Design the motor shaft of a small robot joint. It runs at up to 2,200 rpm and carries 0.4 N m at most, between the motor, a strain-wave reducer and a brake.

Depths are from the front face of the front bearing, positive to the rear:
- wave generator, bore 14, pressed on: -7.5 to -1.5
- front bearing, 15 bore: 0 to 4
- motor's magnet ring, bore 17.05, bonded: 5 to 15
- brake disc, sliding axially, with flats 15.66 apart in a 17.05 bore: 17 to 20.5
- rear bearing, 15 bore: 22 to 26
- encoder ring, bore 15.04, bonded: 27.7 to 29

A 10 mm tube with cables passes right through and turns slowly with the joint's output. A bush, 12 outside and 8 long, steadies it at the shaft's rear end.

The joint is closed and greased in front. 360 shafts a year.

Torque hardly matters here: 0.4 N m gives about 1 MPa in the thinnest wall. Fits and running true decide the shaft.

It is turned from tempered 42CrMo4, then the nose and both journals are ground. The steel keeps the walls, only 1.5 thick at both ends, round under the press fits, and its flats resist wear from the brake disc.

Diameters step down toward both ends, so everything slides on from its own side. The middle is 17.01 for the magnet ring. Its ends form 1 mm shoulders for the two bearings, lower at the flats. The journals are 15.01, a light press in the bearings, and the nose is 14.03, which is 0.03 tight in the wave generator.

Two flats 15.6 apart and 6 long drive the brake disc and let it slide. They need no key or spline.

The bore is 11, which leaves 0.5 all round the cable tube. At the rear it opens to 12 for 8 mm to seat the bush. The shaft is 36.5 long, and its ends are chamfered 0.3 for pressing.

The part in build123d (millimetres):

```python
"""Rotor shaft 14. The front face of the front bearing is at z = -20, and the rear is toward -z."""

import math
from dataclasses import dataclass
from build123d import *

CUT = Mode.SUBTRACT
BOTH = (-1, 1)
FACING = {"+z": Rot(0, 0, 0), "-z": Rot(180, 0, 0), "+x": Rot(0, 90, 0), "-x": Rot(0, -90, 0), "+y": Rot(-90, 0, 0), "-y": Rot(90, 0, 0)}


def facing(way, x=0, y=0, z=0):
    """A place whose z axis points that way."""
    return Pos(x, y, z) * FACING[way]


def polar(r, angle):
    return r * math.cos(math.radians(angle)), r * math.sin(math.radians(angle))


def outline(points, radii=0):
    """A polygon with rounded corners: one radius for all, or one for each."""
    radii = radii if isinstance(radii, (list, tuple)) else [radii] * len(points)
    turning = sum(a[0] * b[1] - a[1] * b[0] for a, b in zip(points, [*points[1:], points[0]]))
    with BuildSketch() as s:
        Polygon(*(points if turning > 0 else points[::-1]), align=None)
        for point, r in zip(points, radii):
            if r:
                fillet(s.vertices().sort_by_distance((*point, 0))[0], r)
    return s.sketch


def rect(u0, u1, v0, v1, r=0):
    return outline([(u0, v0), (u1, v0), (u1, v1), (u0, v1)], r)


def pad(sketch, axis, a, b, mode=Mode.ADD):
    """Extrudes a sketch along an axis from a to b. Its coordinates are (y, z), (x, z) or (x, y)."""
    a, b = sorted((a, b))
    plane = {"x": Plane.YZ.offset(a), "y": Plane.XZ.offset(-b), "z": Plane.XY.offset(a)}[axis]
    return extrude(plane * sketch, amount=b - a, dir=plane.z_dir, mode=mode)


def spin(sketch, at=Pos(), mode=Mode.ADD):
    """Revolves a sketch in (radius, z) about the z axis of a place."""
    return revolve(at * (Plane.XZ * sketch), Axis.Z.located(at), mode=mode)


def bevelled(points):
    """A turned profile: a third number at a corner is its chamfer."""
    out = []
    for before, here, after in zip([points[-1], *points], points, [*points[1:], points[0]]):
        p = Vector(here[:2])
        out += [tuple(p + (Vector(q[:2]) - p).normalized() * here[2])[:2] for q in (before, after)] if len(here) > 2 else [here]
    return outline(out)


PILOT = {2.2: 1.7, 2.9: 2.3}


@dataclass(frozen=True)
class Screws:
    """Like screws: each place is the middle of the face that a head bears on; grip is what lies between head and thread."""
    d: float
    length: float
    grip: float
    places: tuple

    @property
    def name(self):
        return f"Tapping screw {self.d}x{self.length}" if self.d in PILOT else f"Screw M{self.d}x{self.length}"

    def at(self, place):
        return Screws(self.d, self.length, self.grip, tuple(place * p for p in self.places))


def screws(d, length, grip, way, *points):
    return Screws(d, length, grip, tuple(facing(way, *p) for p in points))


def bolt_circle(d, length, grip, pcd, angles, z, way="+z"):
    return screws(d, length, grip, way, *((*polar(pcd / 2, a), z) for a in angles))


@dataclass(frozen=True)
class Module:
    """A joint module. Its output face is z = 0, and all depths run from there toward -z."""
    size: int  # torque class
    gear_set: tuple  # the flat strain-wave set of that class: its size, rated and peak N m
    ratio: int
    rated: float  # N m, the lesser of what motor and gear set give
    watts: int
    od: float
    bolts: tuple  # through the reducer into the link: thread, length, circle, count
    output: tuple  # flange: diameter, thickness, pilot
    out_bolts: tuple  # thread, circle, count
    race: float  # depth of the crossed roller bearing's outer ring
    cup: float  # flexspline diameter
    cup_bolts: tuple  # through the flexspline's boss into the back of the flange: thread, length, circle, count
    gear: float  # depth of the reducer
    flange: float
    barrel: float  # housing diameter, h7 in the link's H7 bore
    stator: tuple  # outside, bore, length
    brake: float  # its length; it reaches back round the rear bearing's boss
    bearing: tuple  # name, bore, outside, width
    tube: tuple  # outside, bore
    small: tuple  # screws: thread of the small ones, lengths for reducer, board, cover, brake and end shield
    board: tuple  # name, diameter, thickness, screw circle, angles
    length: float
    stub: float  # from the rear face to the opposite bearing
    grams: tuple  # outer ring, output ring, circular spline, flexspline, wave generator, stator, rotor, brake

    shoulder = property(lambda m: m.gear + m.flange)
    web = property(lambda m: m.shoulder + m.stator[2] + m.brake + 2)  # the end shield's face for the brake
    shield = property(lambda m: m.web - BRAKE_NEST)  # front of the rear bearing
    shield_back = property(lambda m: m.shield + m.bearing[3] + 1.5)
    board_at = property(lambda m: m.shield_back + ENCODER_ROOM)
    spacer = property(lambda m: 2.5 if m.size < 20 else 3.5)
    web_back = property(lambda m: m.board_at - m.spacer)
    floor = property(lambda m: m.length - (2 if m.size < 20 else 2.5))
    lead_r = property(lambda m: m.stator[0] / 2 - 3.5)
    lead_d = property(lambda m: 2 if m.size < 20 else 4)
    lead_angle = property(lambda m: 270 if m.size < 20 else 210)
    lead_at = property(lambda m: polar(m.lead_r, m.lead_angle))
    spigot = property(lambda m: m.cup / 2 + 0.5)
    brake_pilot = property(lambda m: m.bearing[2] / 2 + 1.5)
    lining = property(lambda m: 0.9 if m.size < 20 else 1.3)  # thickness of the brake's disc and of its counter plate
    magnet = property(lambda m: m.brake - 2 * (m.lining + BRAKE_AIR))
    disc_r = property(lambda m: m.lead_r - m.lead_d / 2 - 1.3)
    flats = property(lambda m: m.bearing[1] + 0.6)  # across the flats that drive the brake disc
    bush = property(lambda m: (m.tube[0] + 2, 8 if m.size < 20 else 10))  # steadies the output tube in the rotor shaft: outside, length
    tube_head = property(lambda m: (m.output[2] - 4, m.output[1] - 1.5))  # diameter, length
    cup_boss = property(lambda m: 2.4 if m.size < 20 else 5)  # the flexspline's thickness under its bolts
    cup_pilot = property(lambda m: m.tube_head[0])  # on the back of the flange, in the flexspline's bore; its end takes the anvil behind the tube's head
    pin = property(lambda m: (3, 12, 5) if m.size < 20 else (5, 16, 6))  # dowels: diameter, length, how far they enter a link
    pin_seat = property(lambda m: m.pin[0] - TIGHT)
    pin_eye = property(lambda m: m.pin[0] + TIGHT)
    case_pin = property(lambda m: facing("-z", *polar(m.bolts[2] / 2, 210 if m.bolts[3] == 6 else 180), -m.shoulder))
    output_pin = property(lambda m: Pos(0, m.out_bolts[1] / 2))
    rim = property(lambda m: m.web_back - 1.2)  # where the cover meets the end shield
    socket_w = property(lambda m: 8 if m.size < 20 else 24)
    socket_y = property(lambda m: math.sqrt((m.barrel / 2 - 0.1) ** 2 - (m.socket_w / 2) ** 2))  # its face lies within the barrel, and so passes the link's bore
    socket_t = property(lambda m: 8 if m.size < 20 else 14)
    plug = property(lambda m: (3.6, 6.5, 3.5) if m.size < 20 else (7, 8, 7))  # diameter, length outside the socket, length inside it
    poles = property(lambda m: ((-2, 2.7), (-2, 6.9), (1.9, 4.8)) if m.size < 20 else ((-POLE_PITCH, 7), (POLE_PITCH, 7), (0, 7)))  # plus, return and signals: sideways, and from the cover's floor
    lane_z = property(lambda m: -m.board_at - (4.2 if m.size < 20 else 6.5))  # where the harness crosses the board
    idle = property(lambda m: FORK_BEARING if m.size < 20 else m.bearing)  # the bearing on the far side of a fork

    def spread(self, count):
        return [k * 360 / count + (0 if count == 6 else 180 / count) for k in range(count)]

    @property
    def journals(self):
        """Diameter, from and to of the rotor shaft's ground seats: 0.03 tight in the wave generator, m5 in the bearings."""
        d = self.bearing[1]
        return (d - 0.97, 1.5 - self.gear, 7.5 - self.gear), (d + 0.01, -self.gear - self.bearing[3], 1.5 - self.gear), (d + 0.01, -self.shield_back - 1.5, -self.shield)

    @property
    def mount(self):
        d, length, pcd, count = self.bolts
        return bolt_circle(d, length, self.shoulder - d - 1.5, pcd, self.spread(count), -d - 1.5)

    @property
    def reducer_screws(self):
        d = self.bolts[0]
        return bolt_circle(d, self.small[1], self.small[1] - self.flange + 0.5, self.bolts[2], (90, 270), self.small[1] + 0.5 - self.shoulder)

    def output_screws(self, length, grip):
        d, pcd, count = self.out_bolts
        return bolt_circle(d, length, grip, pcd, self.spread(count), grip)

    @property
    def cup_screws(self):
        d, length, pcd, count = self.cup_bolts
        return bolt_circle(d, length, self.cup_boss, pcd, self.spread(count), -self.output[1] - self.cup_boss, "-z")

    @property
    def board_screws(self):
        top = self.board_at + self.board[2]
        return bolt_circle(self.small[0], self.small[2], top - self.web_back, self.board[3], self.board[4], -top, "-z")

    @property
    def cover_screws(self):
        return bolt_circle(self.small[0], self.small[3], self.length - self.web - 1, (self.barrel + self.stator[0]) / 2, COVER_ANGLES, -self.length, "-z")

    @property
    def shield_screws(self):
        return bolt_circle(self.small[0], self.small[5], self.rim - self.web - 1, (self.barrel + self.stator[0]) / 2, (0, 180), -self.rim, "-z")

    @property
    def brake_screws(self):
        head = self.web_back - self.small[0]
        return bolt_circle(self.small[0], self.small[4], head - self.web, self.board[3] + 1, [self.lead_angle + a for a in (60, 180, 300)], -head, "-z")


ENCODER_ROOM = 4.5
BRAKE_AIR = 0.1
BRAKE_NEST = 4
TIGHT = 0.02
POLE_PITCH = 7.5
COVER_ANGLES = (30, 150, 270)
SMALL_BEARING = ("6702", 15, 21, 4)
FORK_BEARING = ("6802", 15, 24, 5)
ARM_BOARD = ("Arm driver board", 44, 1, 31, (0, 180))
M14 = Module(14, (17, 16, 37), 100, 14, 80, 60, (2.5, 25, 54, 4), (42, 7, 20), (3, 34, 4), 11, 43, (2.5, 6, 21, 10), 20, 4, 48, (38, 24, 10), 10, SMALL_BEARING, (10, 8), (2, 20, 6, 16, 6, 6), ARM_BOARD, 60, 2.5,
             (95, 65, 85, 15, 48, 42, 14, 50))
m = M14
stock = 0

(small, step, nose), (journal, front, _), (_, end, rear) = m.journals
tip, r, seat, bore, bush = small / 2 + stock, journal / 2 + stock, journal / 2 + 1, m.tube[0] / 2 + 0.5, m.bush[0] / 2
with BuildPart() as p:
    spin(bevelled([(bore, nose), (tip, nose, 0.3 + stock), (tip, step), (r, step, 0.2), (r, front), (seat, front, 0.3), (seat, rear, 0.3), (r, rear), (r, end, 0.3 + stock),
                   (bush, end, 0.3), (bush, end + m.bush[1]), (bore, end + m.bush[1])]))
    for s in BOTH:
        pad(rect(-seat, seat, s * m.flats / 2, s * journal), "z", rear, m.brake - m.web, CUT)

result = p.part
```
